Every digit of a powered prosthetic hand turns its drive through a right angle, from a gearmotor to a crosswise shaft at the same speed. Two of these gears mesh with each other in each of five digits.

- Both shafts are 2 mm in diameter with a flat 0.7 mm from the axis, usable over 2.3 mm.
- On each shaft the gear's back face sits 4.2 mm from the point where the axes cross.
- The gears run in bores of 7.0 and 7.2 mm.
- Greatest torque 0.27 N m, in both directions, with frequent stalls.
- No force may be pressed through the motor when the gear is fitted.
- Greased, in a housing that is not sealed.
- 2,000 a year.

Equal speed and one part for both shafts make it a 45° mitre gear. Twelve teeth of module 0.5 give a 6 mm pitch diameter and 6.7 mm over the tips, which just clears the 7 mm bore.

At the middle of the 1.5 mm face the pitch radius is 2.47 mm, so 0.27 N m is 109 N on a tooth, and roughly 590 MPa at its root. That calls for hardened steel, and the open housing for a stainless one: 420.

Cutting tapered teeth this small one by one is slow. At 2,000 a year a metal injection mould pays, and it forms the teeth, the hub and the D-shaped bore together. The mould parts on the back cone and is gated on the hub, away from the teeth.

The bore is 2.04 mm, so the gear slides on by hand, with room for retaining compound.

CAD program (CadQuery, mm):

```python
"""Bevel gear."""

import math
import cadquery as cq


def polar(radius, degrees, about=(0, 0)):
    return about[0] + radius * math.cos(math.radians(degrees)), about[1] + radius * math.sin(math.radians(degrees))


SHOULDER_D = 4.2
BEVEL_MODULE, BEVEL_TEETH, BEVEL_FACE, BEVEL_MOUNT, BEVEL_LONG = 0.5, 12, 1.5, 4.2, 2.3
SHAFT_D, SHAFT_FLAT = 2, 0.7
D_BORE = (SHAFT_D + 0.04, SHAFT_FLAT + 0.02)  # with room for retaining compound


def turned(points):
    """Revolves a profile of (radius, z) about z."""
    return cq.Workplane("XZ").polyline(points).close().revolve(360, (0, 0), (0, 1))


def flatted(d, flat):
    """A shaft's section with one flat, that far from its axis."""
    half = math.sqrt((d / 2) ** 2 - flat**2)
    return cq.Workplane("XY").moveTo(flat, -half).threePointArc((-d / 2, 0), (flat, half)).close()


def flank(module, teeth, backlash, shift=0.0):
    """An involute flank of 20 degrees as (radius, half the tooth's angle), from root to tip."""
    pitch = module * teeth / 2
    base, root, tip = pitch * math.cos(math.radians(20)), pitch - (1.25 - shift) * module, pitch + (1 + shift) * module
    thick = module * (math.pi / 2 + 2 * shift * math.tan(math.radians(20))) - backlash
    unwound = lambda r: math.tan(a := math.acos(min(base / r, 1))) - a
    low = max(base, root)
    radii = [root] * (root < base) + [low, (low + tip) / 2, tip]
    return [(r, math.degrees(thick / 2 / pitch + unwound(pitch) - unwound(r))) for r in radii]


def toothed(side, teeth, z):
    """A gear's section from one flank, with a tooth on +x."""
    section = cq.Workplane("XY", origin=(0, 0, z))
    for k in range(teeth):
        up, down = ([polar(r, 360 * k / teeth + way * a) for r, a in side] for way in (-1, 1))
        section = section.lineTo(*up[0]) if k else section.moveTo(*up[0])
        section = (
            section.lineTo(*up[1])
            .threePointArc(up[2], up[3])
            .lineTo(*down[3])
            .threePointArc(down[2], down[1])
            .lineTo(*down[0])
        )
    return section.close().val()


def bevel_blank():
    """Profile of the bevel gear: hub, back cone, face cone and inner cone."""
    pitch = BEVEL_MODULE * BEVEL_TEETH / 2
    add_r = BEVEL_MODULE * math.sqrt(0.5)
    small = 1 - BEVEL_FACE / (pitch * math.sqrt(2))
    tip = (pitch + add_r, BEVEL_MOUNT - pitch + add_r)
    toe = (tip[0] * small, BEVEL_MOUNT - (pitch - add_r) * small)
    hub = SHOULDER_D / 2
    return [(0, 0), (hub - 0.05, 0), (hub, tip[1] - tip[0] + hub), tip, toe, (toe[0] - toe[1] + BEVEL_LONG, BEVEL_LONG), (0, BEVEL_LONG)]


pitch, c = BEVEL_MODULE * BEVEL_TEETH / 2, math.sqrt(0.5)
back_cone = flank(BEVEL_MODULE, BEVEL_TEETH / c, 0.06)
sections = []
for z in (0.2, BEVEL_LONG + 0.7):  # the teeth run to the apex
    side = [(r * c * (BEVEL_MOUNT - z) / (2 * pitch - r * c), a / c) for r, a in back_cone]
    sections.append(toothed(side, BEVEL_TEETH, z))

foot, hub, neck, tip, toe, *rest = bevel_blank()
blank = turned([foot, hub, neck, (tip[0] + 0.3, tip[1] + 0.3), (toe[0] + 0.3, toe[1] + 0.3), *rest])

result = (
    cq.Workplane(obj=cq.Solid.makeLoft(sections, True))
    .union(cq.Workplane("XY").cylinder(0.8, pitch))
    .intersect(blank)
    .cut(flatted(*D_BORE).extrude(BEVEL_LONG))
)
```
